Under a children's robot, this door closes the battery bay; it must open only with a tool, and its screws must stay in it. The opening is 89.6 × 42 mm with 4.3 mm corners, and from its middle, at the level of the underside, the battery's flat belly (69 mm long, 37.4 mm wide, with sides rounded to 9.5 mm) lies 1.8 mm up, while two screw bosses face down 40.2 mm to each end, 4 mm up, in pockets 8.6 mm wide. The screws have 2.2 mm threads, a shank waisted to 1.6 mm for 7.5 mm under the head, and heads 4.2 mm wide and 1.8 mm high that may not stand out below; the battery weighs 100 g, and 20,000 doors are made a year.

The captive screw settles the details. Its hole is 1.9 mm: wider than the 1.6 mm waist, narrower than the 2.2 mm thread. The screw is turned through once at assembly. After that it spins freely but cannot drop out.

The plate is 1.8 mm thick, so the battery rests on it while the underside stays flush. That is too thin to hide a screw head, so an 8 mm boss rises 2.2 mm at each end, into the bay's pockets. It leaves a well 2.2 mm deep, where the 1.8 mm head lies about 0.4 mm inside, over a 1.8 mm floor.

Two ribs, 1 mm thick and 2.5 mm high, run along the sides. They use the free corners under the battery's rounding and stiffen the plate between screws 80 mm apart.

It is moulded in ABS, with 0.3 mm of room all round.

The part in FreeCAD (millimetres):

```python
"""Battery door, drawn where it sits in the robot, with z up.

The middle of the opening, at the level of the underside, lies at (-5.5, 0, 3).
"""

import FreeCAD as App
import Part
from FreeCAD import Vector

BODY_ROWS = [(3, 67, 67, 76), (30, 78, 74, 86), (60, 83, 76, 89), (90, 81, 74, 87), (120, 72, 67, 79), (150, 53, 54, 60), (175, 27, 35, 34)]
SMALL = (2.2, 1.7, 2.4, 4.6)
FLOOR_Z = BODY_ROWS[0][0]
PACK_L = 69
PACK_W = 37.4
BAY_X = -5.5
DOOR_L = 89
DOOR_W = 41.4
DOOR_T = 1.8
DOOR_SCREW_X, DOOR_BOSS, DOOR_SINK = 40.2, 8, 2.2
KEEPER_HOLE = 1.9
FRONT, REAR = -1, 1


def rod(diameter, low, high):
    return Part.makeCylinder(diameter / 2, high - low, Vector(0, 0, low))


PACK_Z = FLOOR_Z + DOOR_T
DOOR_SEAT = FLOOR_Z + DOOR_SINK + DOOR_T
DOOR_SCREWS = [
    App.Placement(Vector(BAY_X + way * DOOR_SCREW_X, 0, DOOR_SEAT), App.Rotation(Vector(1, 0, 0), 180))
    for way in (FRONT, REAR)
]

door = Part.makeBox(DOOR_L, DOOR_W, DOOR_T, Vector(BAY_X - DOOR_L / 2, -DOOR_W / 2, FLOOR_Z))
door = door.makeFillet(4, [e for e in door.Edges if e.BoundBox.ZLength > DOOR_T / 2])

# ribs under the cells' shoulders
rib_l = PACK_L - 4
added = [
    Part.makeBox(rib_l, 1, 2.5, Vector(BAY_X - rib_l / 2, side * (PACK_W - 2) / 2 - 0.5, PACK_Z))
    for side in (-1, 1)
]

# the screws' heads lie above the underside
holes = []
for screw in DOOR_SCREWS:
    matrix = screw.toMatrix()
    added.append(rod(DOOR_BOSS, 0, DOOR_SINK).transformed(matrix))
    holes.append(rod(KEEPER_HOLE, 0, DOOR_T).transformed(matrix))
    holes.append(rod(SMALL[3] + 0.2, DOOR_T, DOOR_T + DOOR_SINK).transformed(matrix))

door = door.multiFuse(added).removeSplitter()
for hole in holes:
    door = door.cut(hole)

result = door.removeSplitter()
Part.show(result)
```
